A truss along the back of a seabed trencher's cable-pressing arm needs its top member, two a year. From its upper end, the first 240 mm lie between two anchor plates that can be set up to 100 mm apart, and four 50 mm tubes meet it from below at about 1,100, 2,590, 2,700 and 4,040 mm, at different angles; behind the last the arm's roof plate closes in from below, and an 80 mm tube would touch it at about 4,580 mm. It may carry 200 kN either way along its length when the vehicle is lifted in a sea, and it works at up to 100 m of water.

A round tube is the simplest member where others arrive at several angles: each 50 mm tube is notched with the same hole saw, and the chord itself needs no machining. So it is a length of S355 tube, sawn square at both ends.

I take 80 mm outside with a 6 mm wall. Its area is 1,395 mm², so 200 kN makes 143 MPa.

In compression the longest free length is about 1,490 mm. With a second moment of 961,000 mm⁴, such a strut buckles at π² x 210,000 x 961,000 / 1,490² = 900 kN, so strength governs and a larger tube would only add weight.

The tube is 4,560 mm long and runs 520 mm past the last joint, which ends it 20 mm short of touching the roof plate. Both ends stay open, so the sea fills it and the depth puts no load on its wall.

CAD program (build123d, mm):

```python
"""Truss chord."""

import math
from build123d import *

CHORD = (80, 6)
CHORD_L = 4560


def polar(r, degrees, centre=(0, 0)):
    return centre[0] + r * math.cos(math.radians(degrees)), centre[1] + r * math.sin(math.radians(degrees))


def section(size):
    """A hollow section in the open sketch: (width, height, wall) or (diameter, wall)."""
    if len(size) == 3:
        RectangleRounded(size[0], size[1], 2 * size[2])
        RectangleRounded(size[0] - 2 * size[2], size[1] - 2 * size[2], size[2], mode=Mode.SUBTRACT)
    else:
        Circle(size[0] / 2)
        Circle(size[0] / 2 - size[1], mode=Mode.SUBTRACT)


size = CHORD
length = CHORD_L
start = 0
end = 0

reach = max(size)
with BuildPart() as bar:
    with BuildSketch(Plane.XY.offset(-reach)):
        section(size)
    extrude(amount=length + 2 * reach)
    split(bisect_by=Plane((0, 0, 0), z_dir=(0, *polar(1, 90 + start))), keep=Keep.TOP)
    split(bisect_by=Plane((0, 0, length), z_dir=(0, *polar(1, 90 + end))), keep=Keep.BOTTOM)

result = bar.part
```
